The shoulder straps of a walking exoskeleton start on the flat roof plate of its back frame. This part clamps one strap's end there.
- Strap: fabric, 56 mm wide and 2 mm thick, lying flat on the roof.
- Roof: two M5 threads, 34 mm apart across the strap and centred on it.
- Round each thread lies a steel washer, 10 mm outside and 1 mm thick, in a hole in the strap. The part comes down on these washers.
- Pull: up to 315 N along the strap.
- Straps wear and get washed, so the clamp is undone now and then.
- Needed: 40 a year.

A strap held only at two screws would pucker between them, so the clamp should press across the full 56 mm. The part is a plain bar of that length, 14 mm wide, which covers the 10 mm washers with 2 mm to spare on each side.

The washers set the gap. The bar stops 1 mm above the roof, so the 2 mm fabric is squeezed to half, always alike, however hard the screws are turned. The strap's holes also bear on the washers, so the pull doesn't rest on friction alone.

The bar is 4.76 mm thick, to stay straight between and beyond the screws. It is laser-cut from 7075 with two 5.5 mm holes, and its corners have a 3 mm radius. Tumbling takes the sharp edge off where the strap leaves the clamp, and the bar is anodised.

The part in CadQuery (millimetres):

```python
"""Strap bar."""

import cadquery as cq

THICK = 4.76
CLEARANCE = {3: 3.4, 4: 4.5, 5: 5.5, 6: 6.6}
STRAP_W = 56
STRAP_BAR = 14
STRAP_SCREWS = (-17, 17)

result = (
    cq.Workplane("XY")
    .box(STRAP_BAR, STRAP_W, THICK, centered=(True, True, False))
    .edges("|Z")
    .fillet(3)
    .faces(">Z")
    .workplane(origin=(0, 0, THICK))
    .pushPoints([(0, y) for y in STRAP_SCREWS])
    .hole(CLEARANCE[5])
)
```
